At each inner corner of the arm's table stand, beams meet from three directions, and one piece must lock them square. Take the corner point as datum, in the block's mid-plane.

One beam runs along X with its centre line at y = -8 mm, and has to be held at x = 0 and 16. Another runs along Y at x = -8, held at y = 0 and 16. A third lies flat underneath along X, and standard pins come up from it at (0, 0) and (16, 0). On two of the corners an upright's pin also enters from inside the L, along X at y = 8.

Beams are 7.4 mm wide and 7.8 mm thick, with 4.9 mm holes and recesses 6.2 x 0.8 mm. The flat beam can press up with the whole 6.4 N of the machine. It's built and taken apart by hand. Quantity: 200,000 a year.

Two upright beams need two fixings each, or they could swing, so the block is an L with a pair of pins on each outer flank. Making the pins part of the block saves four loose ones at every corner. They have to spring, which is why the whole piece is acetal, injection moulded.

The pins are 16 mm apart, 4.93 mm in diameter and split, with lips that snap into the beams' far recesses. Three vertical holes lie at the corner and at both ends. Two of them take the flat beam's pins, and its upward push lands on the block's broad underside.

Each leg also has a hole between its pins, one of which takes the upright. On the inside of the L, round recesses would take two more side cores, which would cross each other at (8, 8), so a 6.4 mm notch open to the mould's pull gives the pin's collar room. Two side cores, from the outer flanks, form the pin bores and these holes. Pockets beside them thin the legs.

The part in CadQuery (millimetres):

```python
"""Corner block. A 3 x 3 L with three holes along Z; each leg has two pins, and a hole between them that is notched on the inside."""

import math
import cadquery as cq

M = 8.0                         # one module: the hole pitch
WIDE = 7.4
THICK = 7.8
HOLE = 4.9                      # kit pin hole
RECESS, RECESS_DEEP = 6.2, 0.8  # at both mouths, for a pin's collar or lip
DRAFT, EASE = 0.6, 0.3          # draft; radius of inside corners
PIN_TIGHT = 4.93
PIN_BORE = 3.2
PIN_COLLAR, PIN_SLOT, PIN_SLOT_DEEP = 5.9, 1.0, 6.0
PIN_LIP, LIP_FOLDED = 5.5, 4.88   # over a pin's lips: free, and sprung together, when they form one circle that passes a pin hole
PIN_END = M - 0.1
PLAY = 0.2
SLOPE = math.tan(math.radians(DRAFT))


def turned(*points):
    """A solid of revolution about Z from (radius, z) points."""
    return cq.Workplane("XZ").polyline(points).close().revolve(360, (0, 0, 0), (0, 1, 0))


def pin_hole():
    """A pin hole along Z with its two recesses, drafted from the middle."""
    top, step = THICK / 2, THICK / 2 - RECESS_DEEP
    half = [(HOLE / 2 + step * SLOPE, step), (RECESS / 2 - RECESS_DEEP * SLOPE, step), (RECESS / 2, top), (0, top)]
    return turned(*[(r, -z) for r, z in half[::-1]], (HOLE / 2, 0), *half)


def barrel_pocket():
    """The pocket between two upright holes at x = -M and M, cored round the barrel of a hole along Y."""
    outline = (
        cq.Sketch()
        .rect(1.5 * M, 4.2)
        .push([(-M, 0), (M, 0)])
        .circle(RECESS / 2 + 1, mode="s")
        .reset()
    )
    barrel = cq.Workplane("XZ").circle(3.5).extrude(M / 2, both=True)
    return (
        cq.Workplane("XY", origin=(0, 0, THICK / 2))
        .placeSketch(outline)
        .extrude(-2.0, taper=DRAFT)
        .cut(barrel)
    )


def side_hole():
    """A pin hole that a slide forms: straight, so that one core can run through it."""
    top, step = THICK / 2, THICK / 2 - RECESS_DEEP
    return turned((0, -top), (RECESS / 2, -top), (RECESS / 2, -step), (HOLE / 2, -step), (HOLE / 2, step), (RECESS / 2, step), (RECESS / 2, top), (0, top))


def pin_end():
    """One module of pin from z = 0 up: a split tube with two low lips, ramped both ways, that snap into a recess and pull out by hand."""
    r, step, crest = PIN_TIGHT / 2, M - 0.1 - RECESS_DEEP, LIP_FOLDED / 2
    rise = (PIN_LIP - LIP_FOLDED) / 2
    foot = [(PIN_COLLAR / 2, 0), (PIN_COLLAR / 2, RECESS_DEEP), (r, RECESS_DEEP)]
    lip = turned((0, step - 0.15), (crest - 0.45, step - 0.15), (crest, step + 0.3), (crest - 0.36, PIN_END), (0, PIN_END))
    slot = (
        cq.Workplane("XY")
        .box(PIN_SLOT, M, PIN_SLOT_DEEP, centered=(True, True, False))
        .translate((0, 0, PIN_END - PIN_SLOT_DEEP))
    )
    return (
        turned((0, 0), *foot, (r, step + 0.3), (crest - 0.25, PIN_END), (0, PIN_END))
        .union(lip.translate((-rise, 0, 0)))
        .union(lip.translate((rise, 0, 0)))
        .cut(cq.Workplane("XY").circle(PIN_BORE / 2).extrude(M))
        .cut(slot)
    )


def side_pin():
    """A pin that grows out of a block's flank."""
    root = cq.Workplane("XY", origin=(0, 0, M / 2)).circle(PIN_COLLAR / 2).extrude(-1.3)
    return pin_end().translate((0, 0, M / 2)).union(root)


CORNER_HOLES = [(0, 0), (2 * M, 0), (0, 2 * M)]

middles = [cq.Location((M, 0, 0)), cq.Location((0, M, 0), (0, 0, 1), -90)]
along_y = cq.Location((0, 0, 0), (1, 0, 0), 90)

side = WIDE / 2
floor = THICK / 2 - RECESS_DEEP - 0.02   # of the notches
near, far = M - (RECESS + PLAY) / 2, M + (RECESS + PLAY) / 2

block = (
    cq.Workplane("XY")
    .moveTo(0, -side)
    .lineTo(2 * M, -side)
    .tangentArcPoint((2 * M, side), relative=False)
    # notch in the leg along X
    .lineTo(far, side)
    .lineTo(far, floor + EASE)
    .tangentArcPoint((far - EASE, floor), relative=False)
    .lineTo(near + EASE, floor)
    .tangentArcPoint((near, floor + EASE), relative=False)
    .lineTo(near, side)
    # inside corner
    .lineTo(side + EASE, side)
    .tangentArcPoint((side, side + EASE), relative=False)
    # notch in the leg along Y
    .lineTo(side, near)
    .lineTo(floor + EASE, near)
    .tangentArcPoint((floor, near + EASE), relative=False)
    .lineTo(floor, far - EASE)
    .tangentArcPoint((floor + EASE, far), relative=False)
    .lineTo(side, far)
    .lineTo(side, 2 * M)
    .tangentArcPoint((-side, 2 * M), relative=False)
    .lineTo(-side, 0)
    .tangentArcPoint((0, -side), relative=False)
    .close()
    .extrude(THICK / 2, taper=DRAFT)
)

pocket = barrel_pocket().val()
for at in middles:
    block = block.cut(cq.Workplane(obj=pocket.moved(at)))
block = block.mirror("XY", union=True)

cross = side_hole().val()
for at in middles:
    block = block.cut(cq.Workplane(obj=cross.moved(at * along_y)))

pin = side_pin().val()
for k in (0, 2 * M):
    for at in (cq.Location((k, 0, 0)), cq.Location((0, k, 0), (0, 0, 1), -90)):
        block = block.union(cq.Workplane(obj=pin.moved(at * along_y)))

upright = pin_hole()
for x, y in CORNER_HOLES:
    block = block.cut(upright.translate((x, y, 0)))

result = block
```
